On top of a rover's camera head sits a tinted window canopy, and it needs a roof. The canopy's top slopes down to the rear by 3 degrees over most of its length, then by 14.5 degrees over the last 64 mm; its sides lean in by 38 degrees from upright and carry an edging that stands 1.7 mm out. The roof stays on it for good and may overlap the window by 15 mm at most, so that the camera sees out. A removable hatch panel, 104 x 88 mm and 3 mm thick, lies in the roof. It has two bosses of 12 mm, 66 mm apart across the head, which pass through the roof, each with a 1.5 mm O-ring; screws in them clamp the whole canopy down. Rain and sun, 40 pieces a year.

A shell of about 320 x 245 mm with sloping sides, a recess and tabs would need a costly mould, and 40 a year won't pay for one. I laser-sinter it in PA12 and paint it against the sun.

The underside follows the canopy's top with 0.12 mm for adhesive. Only over the last 9 mm at the rear does it run level, clear of the head's shell, and there the gap opens to 2.5 mm. At full height the roof is 5 mm thick. I sink the middle to about 2 mm and leave two raised shoulders and a rim round the hatch, which keep the thin field stiff. The hatch's recess has the same 2 mm floor, so the 3 mm panel lies flush with its rim and presses roof and canopy down together. Only at its rear edge, where the roof already bends down, does it stand 1.1 mm proud.

Two holes of 14.4 mm leave 1.2 mm round each boss, which squeezes the O-rings by a fifth. Three tabs reach down over the edging, 12 mm at the sides and 8 mm in front, where the camera needs more of the window. They clear the edging by 0.4 mm a side, because sintering can miss by 0.3 mm or more a side over this width; with only 0.1 mm a tight roof would ride on its tabs, about 0.3 mm too high. That leaves the tabs 2 mm thick.

CAD program (CadQuery, mm):

```python
"""Lid."""

import math
import cadquery as cq

WALL = 2  # sintered covers
GAP = 0.3  # round sintered covers
NECK_PCD = 66
BELLY = 60
HEAD_JOINT = -114  # a joint in the head's skin, below the canopy, which is widest 30 mm behind it
CANOPY_SEAT = 160
CANOPY_FRONT = -196
CANOPY_REAR = 130
CANOPY_Y = (124, 128, 117)
CANOPY_LEAN = 0.78
ROOF = [(-215, 191.5), (70, 176.5), (128, 161.5)]  # top of the window band
LID_T, LID_FIELD_Y, LID_TAB_Y, LID_TAB_X, LID_TAB_DROP = 5, 76, 60, (-63, 54), 12
HATCH_X = (-30, 74)
HATCH_Y = 44
HATCH_POSTS = [(0, -NECK_PCD / 2), (0, NECK_PCD / 2)]


def both_flanks(half):
    """An outline from the corners of its half at +y."""
    return [*half, *[(p[0], -p[1], *p[2:]) for p in half[::-1]]]


def outline(corners):
    """A sketch from corners (x, y) or (x, y, radius)."""
    points = [p[:2] for p in corners]
    sketch = cq.Sketch().polygon([*points, points[0]])
    for x, y, radius in (p for p in corners if len(p) > 2):
        sketch = sketch.reset().vertices(cq.selectors.NearestToPointSelector((x, y, 0))).fillet(radius)
    return sketch.reset()


def across(corners, y0, y1):
    """Extrudes an outline in x and z from y0 to y1."""
    return cq.Workplane("XZ", origin=(0, y1, 0)).placeSketch(outline(corners)).extrude(y1 - y0)


def rounded_box(size, radius):
    return cq.Sketch().rect(*size).vertices().fillet(radius).reset()


def canopy_plan(grow, z):
    inset = (z - CANOPY_SEAT) * CANOPY_LEAN - grow
    front, middle, rear = CANOPY_Y
    plan = outline(both_flanks([
        (CANOPY_FRONT + inset, front - inset, 50 - inset),
        (HEAD_JOINT + 30, middle - inset, 500),
        (CANOPY_REAR + 4 - inset / 4, rear - inset, 22),
    ]))
    return plan.moved(cq.Location(cq.Vector(0, 0, z)))


def roof_line(rise):
    """All below the window band's top, raised by so much."""
    (x0, z0), (x1, z1), (x2, z2) = ROOF
    return [(x0, BELLY), (x0, z0 + rise), (x1, z1 + rise, 120), (x2 + 20, z2 + rise + 20 * (z2 - z1) / (x2 - x1)), (x2 + 20, BELLY)]


def canopy(grow, rise, low=CANOPY_SEAT):
    return (
        cq.Workplane("XY")
        .placeSketch(canopy_plan(grow, low), canopy_plan(grow, 200))
        .loft(ruled=True)
        .intersect(across(roof_line(rise), -150, 150))
    )


HATCH_BOSS_D, HATCH_RING = 12, 1.5  # an O-ring seals each of the hatch's bosses in the lid
ROOF_SLOPE = math.degrees(math.atan2(ROOF[0][1] - ROOF[1][1], ROOF[1][0] - ROOF[0][0]))
ROOF_PLANE = cq.Plane(
    origin=(0, 0, ROOF[1][1] + ROOF[1][0] * math.tan(math.radians(ROOF_SLOPE))),
    xDir=(math.cos(math.radians(ROOF_SLOPE)), 0, -math.sin(math.radians(ROOF_SLOPE))),
    normal=(math.sin(math.radians(ROOF_SLOPE)), 0, math.cos(math.radians(ROOF_SLOPE))),
)


def lid_reach():
    """All that the lid covers, with its three tabs."""
    (x0, x1), z = LID_TAB_X, lambda x: ROOF_PLANE.origin.z - x * math.tan(math.radians(ROOF_SLOPE))
    low = LID_TAB_DROP
    top = (
        cq.Workplane("XY", origin=(-215, -150, CANOPY_SEAT + 2.5))
        .box(365, 300, 210 - CANOPY_SEAT - 2.5, centered=False)
        .cut(across(roof_line(-0.5), -150, 150))
    )
    side_tabs = across([(x0 - 12, z(x0) + 2), (x0, z(x0) - low), (x1, z(x1) - low), (x1, z(x1) + 2)], -150, 150)
    front_tab = (
        cq.Workplane("YZ", origin=(-215, 0, 0))
        .polyline([
            (LID_TAB_Y + 8, z(-170) + 2),
            (LID_TAB_Y, z(-170) - low + 4),
            (-LID_TAB_Y, z(-170) - low + 4),
            (-LID_TAB_Y - 8, z(-170) + 2),
        ])
        .close()
        .extrude(65)
    )
    return top.union(side_tabs).union(front_tab)


def hatch(grow, z, height):
    """The hatch's outline, grown by so much, extruded from z above the roof."""
    size = (HATCH_X[1] - HATCH_X[0] + 2 * grow, 2 * (HATCH_Y + grow))
    return (
        cq.Workplane(ROOF_PLANE)
        .workplane(offset=z)
        .center(sum(HATCH_X) / 2, 0)
        .placeSketch(rounded_box(size, 18 + grow))
        .extrude(height)
    )


def is_roof_rim(e):
    c = e.Center()
    return (
        c.z > ROOF[2][1] + 3
        and e.BoundingBox().zmin > CANOPY_SEAT + 0.1
        and abs(c.x - ROOF[1][0]) + abs(c.y) > 40
    )


lid = canopy(4.6, LID_T).edges().filter(is_roof_rim).fillet(3)
lid = lid.cut(canopy(2.1, 0.12, CANOPY_SEAT - 1))  # 0.4 a side round the edging, which stands 1.7 out; 0.12 on top for adhesive
lid = lid.intersect(lid_reach())

# sunk between two long shoulders, round the hatch's rim
field = (
    cq.Workplane(ROOF_PLANE)
    .workplane(offset=WALL)
    .center(-25, 0)
    .placeSketch(rounded_box((255, 2 * LID_FIELD_Y), 6))
    .extrude(10)
    .cut(hatch(6, 0, 20))
)
lid = lid.cut(field).cut(hatch(GAP, 2, 10))

post_holes = (
    cq.Workplane("XY", origin=(0, 0, CANOPY_SEAT))
    .pushPoints(HATCH_POSTS)
    .circle((HATCH_BOSS_D + 1.6 * HATCH_RING) / 2)
    .extrude(200 - CANOPY_SEAT)
)
result = lid.cut(post_holes)
```
